This part carries the eye of a 900 N gas spring, standing out from an 8 mm steel plate to which it is welded.

- The eye is 14 mm wide, and its middle lies 32 mm from the plate's face.
- It swings on a shoulder screw with a shoulder of 10 x 16 mm and an M8 thread 13 mm long. The eye needs 1 mm of free play on each side.
- A hand lever's face comes within 16.6 mm of the screw's axis.
- The spring pushes square to the axis, and its direction changes little as the lever moves.
- Dry indoor use.
- Make 160 a year.

The eye's position fixes the length. Half the 16 mm shoulder lies on each side of the eye's middle, so the free end has to be at 32 - 8 = 24 mm.

Diameter is the open choice. At 20 mm, the end face seats the screw's shoulder all round, and 6.6 mm remains to the lever. The 900 N acts 32 mm from the weld: 28.8 N·m / 785 mm³ = 37 MPa.

The M8 thread is 16 mm deep for a 13 mm screw, so the shoulder seats before the thread runs out. The hole is blind, and about 2 mm of metal stays between its point and the plate.

It is turned from S235 bar, which welds well, then tapped and parted off in one chucking. A 0.5 mm chamfer breaks the free end.

The model, in CadQuery:

```python
"""Ear boss. Welded to the 8 mm plate; it carries the gas spring's upper eye. z = 0 is its free end, and the plate's face lies at z = -24."""

import cadquery as cq

BEAM = (40, 60, 3)
PITCH = {3: 0.5, 4: 0.7, 5: 0.8, 6: 1, 8: 1.25, 10: 1.5, 12: 1.75}
SPACER_TAP = 16
EAR_T = 8
EAR_BOSS_D = 20


def turned(profile):
    """A round piece about z, from the points (diameter, z) of its section."""
    points = [(d / 2, z) for d, z in profile]
    return cq.Workplane("XZ").polyline(points).close().revolve(360, (0, 0), (0, 1))


def tapped(d, depth):
    """A blind tapped hole along -z: the thread, and three pitches of drilled hole with its point."""
    core, end = round(d - PITCH[d], 1), -depth - 3 * PITCH[d]
    return turned([(0, 0), (d, 0), (d, -depth), (core, -depth), (core, end), (0, end - 0.3 * core)])


EAR_BOSS_L = (BEAM[0] + EAR_T) / 2
d = EAR_BOSS_D
length = EAR_BOSS_L

result = (
    cq.Workplane("XY")
    .circle(d / 2)
    .extrude(-length)
    .faces(">Z")
    .edges()
    .chamfer(0.5)
    .cut(tapped(8, SPACER_TAP))
)
```
